A robot arm stands on a cart whose top is only a 5 mm sheet over two rails. This piece passes the arm's load into the rails. Datum: the arm's upright axis.

- Arm's foot, above: four M8 screws on a 150 mm circle at 45°, 135°, 225° and 315°, reaching 8.4 mm below its sole.
- Cart, below: four M8 bolts on a 184 mm square, standing 9 mm above the sheet. They can be turned only from below.
- Two 8 mm dowels, at 90° and 270° on the 150 mm circle, run through into foot and sheet; they are to sit tight here.
- A cable grommet's edge lies 183 mm from the axis.
- Moment: 204 N·m in any direction.
- Hands touch the edge. One per cart, 500 carts a year.

The foot's screws stand 106 mm apart and the rails' bolts 184 mm, so the piece must be stiff enough to carry load from one pattern to the other. Mild steel plate 10 mm thick does this and holds all eight threads. It also covers the rail bolts' 9 mm ends, so none stands out on top.

204 N·m pulls the worst foot screw with 204 / (2 × 0.075) = 1.4 kN, which 8.4 mm of steel thread bears easily. On the wider square the pull falls to 0.8 kN. Threads in the disc itself save loose nuts.

A diameter of 300 mm leaves 16 mm outside the outer threads and stays 33 mm off the grommet. The outline is laser cut; the holes are drilled, tapped and, for the dowels, reamed. Both edges get a 0.5 mm chamfer for hands.

The model, in build123d:

```python
"""Mounting disc."""

from math import cos, radians, sin
from build123d import *

PLATE_BREAK = 0.5
FOOT_PCD = 150
FOOT_BOLT = 8
DOWEL_D = 8
CART_BOLT = 8
DISC_D = 300
DISC_T = 10
DISC_SCREWS = 184
UP = (Align.CENTER, Align.CENTER, Align.MIN)
DOWN = (Align.CENTER, Align.CENTER, Align.MAX)


def polar(r, angle, z=0):
    return r * cos(radians(angle)), r * sin(radians(angle)), z


def bolt_circle(d, count, z=0, start=0):
    return [Pos(polar(d / 2, start + 360 * k / count, z)) for k in range(count)]


def grid(width, depth, z=0):
    return [Pos(sx * width / 2, sy * depth / 2, z) for sx, sy in ((1, 1), (-1, 1), (-1, -1), (1, -1))]


def drill(places, d, depth):
    """Holes down from each place, in the part that is being built."""
    with Locations(*places):
        Cylinder(d / 2, depth, align=DOWN, mode=Mode.SUBTRACT)


def foot_bolt_places(z):
    return bolt_circle(FOOT_PCD, 4, z, 45)


def dowel_places(z):
    return bolt_circle(FOOT_PCD, 2, z, 90)


with BuildPart() as disc:
    Cylinder(DISC_D / 2, DISC_T, align=UP)
    chamfer(disc.edges().filter_by(Plane.XY), PLATE_BREAK)
    drill(foot_bolt_places(DISC_T), FOOT_BOLT, DISC_T)
    drill(dowel_places(DISC_T), DOWEL_D, DISC_T)
    drill(grid(DISC_SCREWS, DISC_SCREWS, DISC_T), CART_BOLT, DISC_T)

result = disc.part
```
